The tether of an underwater vehicle pulls with up to 1,275 N, straight aft at worst, and this fitting passes the pull to a rod inside the tail. It must not rotate or chafe.

Positions are forward of the shackle pin's centre:
- Shackle: stainless 316, 5 mm pin, horizontal and across the vehicle, 10 mm between its eyes, which are 10 mm across; it must swing freely.
- Plastic tail: a round opening about 25 mm across, outer edge at 10 mm. It can take side load, but not the pull.
- Fork inside the tail: an upright slot, open at the top, 10.2 mm wide across the vehicle, centred at 21 mm, in a rib about 2.5 mm thick; its floor is 6.5 mm below the axis.
- Rod: M6, on the axis, its end at 13.5 mm.

The fitting lives in sea water for years and is handled on deck. 600 a year.

Everything but the eye lies on one axis, so the piece is turned from bar; flats and eye follow by milling and drilling. Stainless 316 suits years of dives in sea water against a shackle of the same steel, if it is rinsed in fresh water after use. Where salt water stands, as in the tapped hole and under the flange, it can still pit, so the thread and the rod need a look once a year.

The tongue is 9.4 mm thick in the shackle's 10 mm and up to 15 mm wide, with rounded edges and a 5.5 mm eye. The net section of about 79 mm² carries 1,275/79 = 16 MPa and the pin bears with 1,275/(5·8.4) = 30 MPa between the countersinks. Handling and the pin's fit set these sizes, not strength. The eye's edges are countersunk and the tongue's end is rounded, so the shackle swings without catching.

A 25 mm spigot sits in the tail's opening and takes side load, with a thin flange outside to cover the edge. Ahead of it a 12 mm shank has two flats 10 mm apart, which lie in the fork and stop rotation. The shank is tapped M6 for 13 mm, so the rod engages 11.5 mm and carries the whole pull.

The part in build123d (millimetres):

```python
"""Tether anchor. z runs aft along the axis, with the shackle pin's centre at z = 424; x runs to port, y down."""

import math
from build123d import *

ARC = "arc"  # marks the middle point of an arc in an outline
SIDES = (1, -1)  # port, starboard
PITCHES = {2: 0.4, 2.5: 0.45, 3: 0.5, 4: 0.7, 6: 1}
TAIL = 414
sin = lambda degrees: math.sin(math.radians(degrees))
cos = lambda degrees: math.cos(math.radians(degrees))
ANCHOR_EYE = 424
EYE_D = 5.5
ANCHOR_TONGUE = 9.4
ANCHOR_FLATS, FORK_Y = 10, 403  # the fork inside the tail keeps the anchor from turning


def hole(at, along, d, depth, tap=0, pitch=0, sink=0, ream=False):
    """A hole from its mouth. With tap it is threaded so deep; sink is a countersink's diameter."""
    return dict(at=Vector(at), along=Vector(along).normalized(), d=d, depth=depth, tap=tap, pitch=tap and (pitch or PITCHES[d]), sink=sink, ream=ream)


def frame(origin, z_dir, x_dir=None):
    return Location(Plane(origin, x_dir=x_dir, z_dir=z_dir))


UP = Vector(0, 0, 1)
ANCHOR_HOLES = [hole((s * ANCHOR_TONGUE / 2, 0, ANCHOR_EYE), (-s, 0, 0), EYE_D, ANCHOR_TONGUE / 2 + 0.5, sink=EYE_D + 1) for s in SIDES]


def outline(points, plane=Plane.XZ):
    """The face inside points; a point marked ARC lies on an arc between its neighbours."""
    edges = []
    for k, (a, b) in enumerate(zip(points, [*points[1:], points[0]])):
        if len(b) == 3:
            edges.append(Edge.make_three_point_arc(a, b[:2], points[(k + 2) % len(points)]))
        elif len(a) == 2:
            edges.append(Edge.make_line(a, b))
    return plane * Face(Wire(edges))


def slab(width, height, radius, place=Pos()):
    with BuildSketch() as sketch:
        RectangleRounded(width, height, radius)
    return place * sketch.face()


def disc(d, place=Pos()):
    return place * Face(Wire.make_circle(d / 2))


def prism(face, z0, z1):
    return Solid.extrude(Pos(0, 0, z0) * face, (0, 0, z1 - z0))


def turn(points, mode=Mode.ADD):
    revolve(outline(points), Axis.Z, mode=mode)


def cut(solids):
    add(solids, mode=Mode.SUBTRACT)


def drill(holes):
    drills = []
    for h in holes:
        radius, core = h["d"] / 2, (h["d"] - h["pitch"]) / 2
        mouth = [(h["sink"] / 2, -0.6), (h["sink"] / 2, 0), (radius, h["sink"] / 2 - radius)] if h["sink"] else [(radius, -0.6)]
        thread = [(radius, h["tap"]), (core, h["tap"])] if h["tap"] else []
        section = outline([(0, -0.6), *mouth, *thread, (core, h["depth"]), (0, h["depth"] + 0.6 * core)])
        drills.append(frame(h["at"], h["along"]) * Solid.revolve(section, 360, Axis.Z))
    if drills:
        cut(drills)


FLATS_END, TONGUE_ROOT = FORK_Y + 4, TAIL + 4.5
ANCHOR = [(0, TAIL - 15), (5.5, TAIL - 15), (6, TAIL - 14.5), (6, TAIL - 2.6), (12, TAIL - 2.6), (12.5, TAIL - 2.1), (12.5, TAIL + 0.1), (14.5, TAIL + 0.1), (14.5, TAIL + 1), (7.5, TONGUE_ROOT), (7.5, ANCHOR_EYE + 2.5),
          (3 + 4.5 * cos(45), ANCHOR_EYE + 2.5 + 4.5 * sin(45), ARC), (3, ANCHOR_EYE + 7), (0, ANCHOR_EYE + 7)]
ANCHOR_THREAD = hole((0, 0, TAIL - 15), UP, 6, 16, tap=13)


def anchor_flats(across=ANCHOR_FLATS):
    return slab(across, 18, 1)


with BuildPart() as anchor:
    turn(ANCHOR)
    cut([prism(disc(24) - anchor_flats(), TAIL - 15, FLATS_END), prism(disc(24) - anchor_flats(ANCHOR_TONGUE), TONGUE_ROOT, ANCHOR_EYE + 8)])
    drill([ANCHOR_THREAD, *ANCHOR_HOLES])

result = anchor.part
```
